A servo motor hangs from this part, which also carries its front bearing. From the mounting face backward, it meets a machine with a 60 mm pilot hole and four M5 screws on a 75 mm circle at 45°, a 15 x 26 x 5 shaft seal starting at 0.5 mm, a 15 x 35 x 11 bearing starting at 7 mm, and at 11 mm the motor housing, with a 58 H7 bore and four M3 threads on a 70 mm circle from 62.5°, seen from the front; a clamping plate for the bearing's outer ring bolts on at 16.5 mm with three M3 screws on a 46 mm circle, the first at the top. The bearing brings 354 N across and up to 200 N along the axis, at up to 120 °C and under water jets, and 1,000 flanges are needed a year.

Two jobs meet here: a true bearing seat and a watertight joint. The outline and holes are milled in a 6061-T6 block, then both sides are turned.

The plate is 72 mm square and 11 mm thick. A 60 mm pilot stands 2.5 mm forward, and a 57.96 mm spigot reaches 5.5 mm into the housing. Its groove squeezes a 1.5 mm O-ring to 1.2 mm.

The bearing rests on a shoulder at 7 mm, which takes outward thrust. The seat ends at 16.5 mm, so the ring stands 1.5 mm proud and the clamping plate can press on it. Three blind M3 holes, tapped 8 mm deep, hold that plate.

The housing screws enter from the mounting face. Their counterbores are 3.5 mm deep for 3 mm heads, so the face still seats flat. The price is that these screws can be undone only with the motor off its machine.

The part in FreeCAD (millimetres):

```python
"""Front flange. z = 0 is the mounting face."""

import math
import FreeCAD as App
import Part
from FreeCAD import Vector

FRAME = 72
FLANGE_T, FLANGE_CORNER = 11, 6
CHAMFER = 0.5
X_HOUSING = -FLANGE_T
PILOT_D, PILOT_H = 60, 2.5
MOUNT_CIRCLE, MOUNT_HOLE = 75, 5.8
M3 = 3
M3_CORE = 2.5
M3_CLEAR = 3.4
TIE_CIRCLE, TIE_ANGLE, TIE_BORE = 70, 62.5, 6.2  # housing screws: their circle, first angle and counterbore
FRONT_SINK = 3.5
PLAY = 0.04  # comes off the spigot's diameter, not the pilot's
FRONT_REGISTER = 58
SPIGOT_L = 5.5
GLAND_DEEP = 1.2
GLAND_W = 2.15
GLAND_FROM = 1.5
LEAD_IN = (0.4, 1)  # across and along, where the shaft seal goes in
SEAL_D, SEAL_W, X_SEAL = 26, 5, -0.5  # behind the shaft's shoulder, on which a hub seats
SEAL_SHOULDER_D, BEARING_RELIEF_D, BEARING_RELIEF = 24, 30, 0.5
FRONT_BEARING = (15, 35, 11)
X_FRONT_BEARING = -7
X_FLANGE_BACK = X_HOUSING - SPIGOT_L
PLATE_CIRCLE = 46
PLATE_SCREWS = 3
PLATE_TAPPED = 8
PLATE_DRILLED = 10
ORIGIN = Vector(0, 0, 0)
AXIS_X, AXIS_Z = Vector(1, 0, 0), Vector(0, 0, 1)


def polar(r, angle):
    return r * math.cos(math.radians(angle)), r * math.sin(math.radians(angle))


def circle_of(d, count, first):
    return [polar(d / 2, first + k * 360 / count) for k in range(count)]


TIE_HOLES = circle_of(TIE_CIRCLE, 4, TIE_ANGLE)
MOUNT_HOLES = circle_of(MOUNT_CIRCLE, 4, 45)
PLATE_HOLES = circle_of(PLATE_CIRCLE, PLATE_SCREWS, 90)


def half_section(points):
    """The face between the axis and an outline of (diameter, z), to revolve about z."""
    outline = [Vector(d / 2, 0, z) for d, z in points]
    return Part.Face(Part.makePolygon(outline + outline[:1]))


def spigot(register, root, way):
    """Outline of a spigot with its O-ring gland, from its root to its tip."""
    d, floor = register - PLAY, register - 2 * GLAND_DEEP
    steps = [(d, 0), (d, GLAND_FROM), (floor, GLAND_FROM), (floor, GLAND_FROM + GLAND_W), (d, GLAND_FROM + GLAND_W), (d, SPIGOT_L - CHAMFER), (d - 2 * CHAMFER, SPIGOT_L)]
    return [(dia, root + way * z) for dia, z in steps]


def mouth(d, z, way):
    """Outline of a bore's lead-in, from the face inward."""
    return [(d + 2 * LEAD_IN[0], z), (d, z + way * LEAD_IN[1])]


def drilled(core, depth):
    """Half section of a blind hole below z = 0, with the point of a 140 degree drill."""
    return half_section([(0, 0), (core, 0), (core, -depth), (0, -depth - core / 2 * math.tan(math.radians(20)))])


def blind_hole(size, core, sized, depth):
    """Drilled at the core's diameter, and tapped or reamed to size near its mouth."""
    hole = drilled(core, depth).revolve(ORIGIN, AXIS_Z, 360)
    return hole.fuse(Part.makeCylinder(size / 2, sized, Vector(0, 0, -sized))).removeSplitter()


FLANGE_BORE = [
    *mouth(SEAL_D, PILOT_H, -1), (SEAL_D, X_SEAL - SEAL_W), (SEAL_SHOULDER_D, X_SEAL - SEAL_W),
    (SEAL_SHOULDER_D, X_FRONT_BEARING + BEARING_RELIEF), (BEARING_RELIEF_D, X_FRONT_BEARING + BEARING_RELIEF), (BEARING_RELIEF_D, X_FRONT_BEARING),
    (FRONT_BEARING[1], X_FRONT_BEARING), (FRONT_BEARING[1], X_FLANGE_BACK + CHAMFER), (FRONT_BEARING[1] + CHAMFER, X_FLANGE_BACK)]
FLANGE_BACK = spigot(FRONT_REGISTER, X_HOUSING, -1)
FLANGE_PILOT = [(PILOT_D, 0), (PILOT_D, PILOT_H - CHAMFER), (PILOT_D - 2 * CHAMFER, PILOT_H)]

plate_hole = blind_hole(M3, M3_CORE, PLATE_TAPPED, PLATE_DRILLED).rotated(ORIGIN, AXIS_X, 180)

flange = Part.makeBox(FRAME, FRAME, FLANGE_T, Vector(-FRAME / 2, -FRAME / 2, -FLANGE_T))
flange = flange.makeFillet(FLANGE_CORNER, [e for e in flange.Edges if e.BoundBox.ZLength > FLANGE_T / 2])
pilot = half_section([(0, 0), *FLANGE_PILOT, (0, PILOT_H)]).revolve(ORIGIN, AXIS_Z, 360)
back = half_section([(0, X_HOUSING), *FLANGE_BACK, (0, X_FLANGE_BACK)]).revolve(ORIGIN, AXIS_Z, 360)
bore = half_section([(0, PILOT_H), *FLANGE_BORE, (0, X_FLANGE_BACK)]).revolve(ORIGIN, AXIS_Z, 360)
flange = flange.fuse(pilot).fuse(back).removeSplitter().cut(bore)

for x, y in MOUNT_HOLES:
    flange = flange.cut(Part.makeCylinder(MOUNT_HOLE / 2, FLANGE_T, Vector(x, y, -FLANGE_T)))
for x, y in TIE_HOLES:
    flange = flange.cut(Part.makeCylinder(M3_CLEAR / 2, FLANGE_T, Vector(x, y, -FLANGE_T)))
    flange = flange.cut(Part.makeCylinder(TIE_BORE / 2, FRONT_SINK, Vector(x, y, -FRONT_SINK)))
for x, y in PLATE_HOLES:
    flange = flange.cut(plate_hole.translated(Vector(x, y, X_FLANGE_BACK)))

result = flange.removeSplitter()
Part.show(result)
```
